A spinning-disc spray head hangs from a drone on a 17 mm tube, and this piece joins the tube to the head's motor case. Datum: the case's upper face, z up. The case is 38 mm across with a 29 mm bore, and has four M2 threads on a 16.75 mm radius. Its motor is 28 mm across up to z = -3.5 and ends in a 25 mm boss that stands 0.5 mm above the face, and three wires rise from there into the tube. The tube's lower end sits at z = 3. The hung head weighs under 0.3 kg, takes 3 g jolts, reacts 0.15 N m and spins at 16,000 rpm, so it must hang straight. Spray wets it constantly. Two per aircraft make 2,000 a year.

All the main surfaces are round and share one axis, so I turn the piece from 6061-T6 bar and anodise it. Screw holes follow on the mill.

A spigot 28.94 mm across and 3 mm long centres it in the case. Inside is a 26 mm room up to z = 1, which clears the motor's boss by 0.5 mm. A 12 mm hole takes the wires up through a ledge 2 mm thick, and the tube stands on that ledge.

The tube's socket is 17.15 mm in bore and 13 mm deep, for epoxy. An M3 set screw at z = 7 holds the tube while it cures and backs the bond. Loads are slight: 0.3 kg at 3 g is 9 N, on a bond of π x 17 x 13 = 690 mm².

Outside, it slopes from 34 mm at the flange to 20 mm at the top, so spray runs off. The flange is 2 mm thick, and the M2 heads sit on it in recesses cut into the slope.

I bed the flange on the case in neutral-cure silicone sealant, which doesn't corrode aluminium. The spigot has 0.03 mm of play all round and the M2 screws 0.2 mm in their holes, so through a dry joint spray would creep in to the motor. The flange's underside gets a thin film, unbroken round the spigot and round each screw hole. The screws are tightened while it is wet, so that they draw the flange down onto the case and the head still hangs straight, and it cures before the head meets any spray. Whoever opens the head cleans both faces and lays a new film.

The model, in build123d:

```python
"""Atomiser cone. The case's upper face, z = 0 in the brief, lies at z = -182 here."""

import math
from build123d import *

def sin(angle):
    return math.sin(math.radians(angle))


def cos(angle):
    return math.cos(math.radians(angle))


def circle_of(radius, count, first=0):
    """Points evenly spaced on a circle."""
    return [(radius * cos(first + 360 * k / count), radius * sin(first + 360 * k / count)) for k in range(count)]


CLEAR = {2: 2.4, 2.5: 2.9, 3: 3.4, 4: 4.5, 5: 5.5, 6: 6.6}
TUBE_PLAY = 0.15
ROD_D = 17
ROD_TOP = -56
ROD_L = 123
CASE_D = 38
CASE_TOP = -182  # the flange is bedded here in neutral-cure silicone sealant, round the spigot and each screw hole
CASE_BORE = 29
CONE_TOP, CONE_SCREW_Z, CONE_FLANGE, CONE_SPIGOT, CONE_ROOM = -166, -175, CASE_TOP + 2, CASE_TOP - 3, (26, CASE_TOP + 1)
CONE_SPOT, CONE_SPOT_R = 5, 13  # a spot face for the set screw
CAP_SCREW_R = 16.75
CAP_SCREW_SINK = 5
CONE_OUT = [(10, CONE_TOP), (17, CONE_FLANGE), (CASE_D / 2, CONE_FLANGE), (CASE_D / 2, CASE_TOP), (CASE_BORE / 2 - 0.03, CASE_TOP),
            (CASE_BORE / 2 - 0.03, CONE_SPIGOT + 0.3), (CASE_BORE / 2 - 0.3, CONE_SPIGOT)]
CONE_IN = [(8.9, CONE_TOP), ((ROD_D + TUBE_PLAY) / 2, CONE_TOP - 0.4), ((ROD_D + TUBE_PLAY) / 2, ROD_TOP - ROD_L), (6, ROD_TOP - ROD_L),
           (6, CONE_ROOM[1]), (CONE_ROOM[0] / 2, CONE_ROOM[1]), (CONE_ROOM[0] / 2, CONE_SPIGOT)]
CAP_SCREWS = circle_of(CAP_SCREW_R, 4, 45)
Y = Vector(0, 1, 0)
Z = Vector(0, 0, 1)


def half_section(outside, inside=None, axis="Z"):
    """The half section of a turned piece from its (radius, station) profiles."""
    points = outside + (inside[::-1] if inside else [(0, outside[-1][1]), (0, outside[0][1])])
    return Face(Wire.make_polygon([(r, 0, s) if axis == "Z" else (s, r, 0) for r, s in points]))


def rod(d, start, way, length, mode=Mode.ADD):
    add(Solid.make_cylinder(d / 2, length, Plane(start, z_dir=way)), mode=mode)


def hole(d, start, way, depth):
    rod(d, start, way, depth, Mode.SUBTRACT)


with BuildPart() as cone:
    revolve(half_section(CONE_OUT, CONE_IN), Axis.Z)
    hole(CONE_SPOT, (0, CONE_SPOT_R, CONE_SCREW_Z), Y, CASE_D)
    hole(3, (0, 0, CONE_SCREW_Z), Y, CASE_D)
    for x, y in CAP_SCREWS:
        hole(CAP_SCREW_SINK, (x, y, CONE_FLANGE), Z, CONE_TOP - CONE_FLANGE)
        hole(CLEAR[2], (x, y, CASE_TOP), Z, CONE_FLANGE - CASE_TOP)

result = cone.part
```
